On top of a servo motor a 7 mm power lead enters; this part covers the joint, seals it to IP65 and takes a pull on the lead. Heights are above the motor's flat top; x runs forward from two M2.5 threads at y ±9.7.

The lead leaves forward at height 5.8, in a rubber grommet: an arch 9.2 wide, with a bead 10.8 wide and 1.6 thick. A hexagon collar, 9 across flats and 2.5 long, is crimped on the jacket. Its wires loop up to 9.7 and end in a lug and a plug. The plug's grip, at x −7.9 to −6.2, tops out at 4.1, and the plug must not rise.

A 1 mm gasket below should be squeezed to 0.8. Forward of x 4.7 the metal under it has hollows up to 1.3 deep, which silicone fills level and cures in before the gasket is laid. There is room up to height 20 and back to x −15. It sits beside 200 V wiring. 50,000 a year.

It sits next to mains-level wiring and must insulate, so it is moulded in flame-retardant PBT with 1.6 mm walls, 1.1 round the screws' recesses. The mould's core forms the inside, the arch and the screw holes, so no slide is needed.

The foot is 22 × 30.4 and the top 12.8 above the deck, which leaves the looped wires 1.5 mm. The sides slope in to a top 14.4 wide. The rear wall slopes too, and passes just above the plug's grip, so the plug can't climb off its pins.

In front, an 8.8 arch squeezes the grommet, whose bead lies between the front wall and a 1.6 mm rib. The rib's slot is 7.2 wide: the lead passes, the 9 mm collar doesn't. A pull thus ends in the rib, and two stops behind the collar take a push.

Both screws sit in open recesses. Under each, a 4.6 mm foot 0.8 high meets the metal and limits the gasket's squeeze.

The model, in FreeCAD:

```python
"""Power cap. z = 0 is its rim, which sits 0.8 above the motor's flat top."""

import math
import FreeCAD as App
import Part
from FreeCAD import Vector

DRAFT = 1
M25_CLEAR = 2.9
GASKET_GAP = 0.8
CAP_FRONT = 11.4
CAP_REAR = -10.6
CAP_TOP_REAR = -4.6
CAP_HALF, CAP_TOP_HALF, CAP_H, CAP_SKIRT, CAP_REAR_SKIRT, CAP_WALL = 15.2, 7.2, 12, 1.2, 3, 1.6
CAP_SCREW_Y, CAP_SEAT, CAP_RECESS_W = 9.7, 2.4, 5.6
CAP_LEAD_Z, ARCH_W = 5, 8.8
BEAD_T = 1.6
CAP_FOOT_D = 4.6
CAP_RIB = 1.6
CAP_STOP = 1.1
RIB_SLOT = 7.2
CRIMP_L = 2.5
CRIMP_PLAY = 0.15
X, Y, Z = Vector(1, 0, 0), Vector(0, 1, 0), Vector(0, 0, 1)


def lean(height, angle=DRAFT):
    """How far a drafted wall moves over that height."""
    return height * math.tan(math.radians(angle))


def outline(points, along):
    """An upright polygon, its first axis along X or Y; a third number rounds that corner."""
    corners = [along * p[0] + Z * p[1] for p in points]
    bends = []
    for i, p in enumerate(points):
        corner = corners[i]
        if len(p) == 3:
            radius = p[2]
            back = (corners[i - 1] - corner).normalize()
            ahead = (corners[(i + 1) % len(corners)] - corner).normalize()
            half_angle = back.getAngle(ahead) / 2
            reach = radius / math.tan(half_angle)
            middle = corner + (back + ahead).normalize() * (radius / math.sin(half_angle) - radius)
            bends.append((corner + back * reach, middle, corner + ahead * reach))
        else:
            bends.append((corner,))
    edges = []
    for i, bend in enumerate(bends):
        edges.append(Part.LineSegment(bends[i - 1][-1], bend[0]).toShape())
        if len(bend) == 3:
            edges.append(Part.Arc(*bend).toShape())
    return Part.Face(Part.Wire(edges))


def extrude_both(face, reach):
    """Extrudes the face by the vector, each way."""
    return face.translated(reach * -1).extrude(reach * 2)


def arch(width, x):
    """The D-shaped section round the power lead."""
    flare = lean(CAP_LEAD_Z, 2)
    left, right = Vector(x, -width / 2, CAP_LEAD_Z), Vector(x, width / 2, CAP_LEAD_Z)
    foot = Part.makePolygon([left, Vector(x, -width / 2 - flare, 0), Vector(x, width / 2 + flare, 0), right])
    bow = Part.Arc(right, Vector(x, 0, CAP_LEAD_Z + width / 2), left).toShape()
    return Part.Face(Part.Wire(foot.Edges + [bow]))


def cap_body(wall=0):
    """The power cap's outside, or with a wall its inside; x points to the shaft's end."""
    half, top_half, top = CAP_HALF - wall, CAP_TOP_HALF - wall / 2, CAP_H - wall
    front, rear, skirt = CAP_FRONT - wall, CAP_REAR + wall, CAP_SKIRT - wall / 2
    edge = 0.4 if wall else 1
    across = outline([(-half, 0), (half, 0), (half - 0.05, skirt), (top_half, top, edge), (-top_half, top, edge), (0.05 - half, skirt)], Y)
    side = outline([(rear, 0), (front, 0), (front - lean(top, 3.2), top + 0.01), (CAP_TOP_REAR + wall / 2, top + 0.01), (rear + 0.1, CAP_REAR_SKIRT - wall / 2, 2 * edge)], X)
    body = extrude_both(across, X * CAP_HALF).common(extrude_both(side, Y * (CAP_HALF + 1))).removeSplitter()
    if not wall:
        body = body.makeFillet(0.8, [e for e in body.Edges if e.CenterOfMass.x > CAP_FRONT - 1.5 and e.CenterOfMass.z > 0.1])
    return body


def slot(radius, z):
    """The outline of a screw's recess, open past the cap's side."""
    near, far = CAP_SCREW_Y, CAP_SCREW_Y + 8
    return Part.Wire([
        Part.LineSegment(Vector(radius, near, z), Vector(radius, far, z)).toShape(),
        Part.Arc(Vector(radius, far, z), Vector(0, far + radius, z), Vector(-radius, far, z)).toShape(),
        Part.LineSegment(Vector(-radius, far, z), Vector(-radius, near, z)).toShape(),
        Part.Arc(Vector(-radius, near, z), Vector(0, near - radius, z), Vector(radius, near, z)).toShape(),
    ])


def cap_recesses(wall=0):
    """The open recesses of the two screws, or with a wall their bosses."""
    floor = 0 if wall else CAP_SEAT
    radius = CAP_RECESS_W / 2 + wall
    recess = Part.makeLoft([slot(radius, floor), slot(radius + lean(CAP_H), floor + CAP_H)], True, True)
    if not wall:
        recess = recess.makeFillet(0.3, [e for e in recess.Edges if e.CenterOfMass.z < floor + 0.01])
    return Part.makeCompound([recess, recess.rotated(Vector(0, 0, 0), Z, 180)])


BEAD_X = CAP_FRONT - CAP_WALL - BEAD_T
RIB_FACE = BEAD_X - 0.3  # the front wall leans toward the rib
CRIMP_X = RIB_FACE - CAP_RIB - CRIMP_L
STOP_FACE = CRIMP_X - CRIMP_PLAY


def rectangle(x, y, length, width, z):
    """A rectangular wire centred on x, y."""
    a, b = length / 2, width / 2
    return Part.makePolygon([Vector(x - a, y - b, z), Vector(x + a, y - b, z), Vector(x + a, y + b, z), Vector(x - a, y + b, z), Vector(x - a, y - b, z)])


def cap_room():
    """The inside of the cap. The grommet's bead lies between front wall and rib, the lead's crimp collar between that rib, which takes a pull, and two stops."""
    room = cap_body(CAP_WALL).cut(cap_recesses(1.1))
    rib = outline([(RIB_FACE - CAP_RIB + lean(CAP_H, 0.6), 0), (RIB_FACE - 0.15, 0), (RIB_FACE, CAP_H), (RIB_FACE - CAP_RIB, CAP_H)], X)
    room = room.cut(extrude_both(rib, Y * CAP_HALF))
    room = room.fuse(arch(RIB_SLOT, CRIMP_X - 1).extrude(X * (BEAD_X - CRIMP_X + 1))).removeSplitter()
    growth = 2 * lean(CAP_H, 0.6)
    for side in (1, -1):
        x, y = STOP_FACE - CAP_STOP / 2, side * (RIB_SLOT / 2 + 2.2)
        stop = Part.makeLoft([rectangle(x, y, CAP_STOP - growth, 4, 0), rectangle(x, y, CAP_STOP, 4 + growth, CAP_H)], True, True)
        room = room.cut(stop)
    return room


part = cap_body().cut(cap_recesses())
part = part.cut(cap_room())
part = part.cut(arch(ARCH_W, BEAD_X).extrude(X * 5)).removeSplitter()
# a foot under each screw seats on the deck when the gasket has given a fifth
for y in (CAP_SCREW_Y, -CAP_SCREW_Y):
    base = Vector(0, y, -GASKET_GAP)
    part = part.fuse(Part.makeCylinder(CAP_FOOT_D / 2, GASKET_GAP, base))
    part = part.cut(Part.makeCone(M25_CLEAR / 2 + lean(CAP_SEAT), M25_CLEAR / 2, GASKET_GAP + CAP_SEAT, base))

result = part.removeSplitter()
Part.show(result)
```
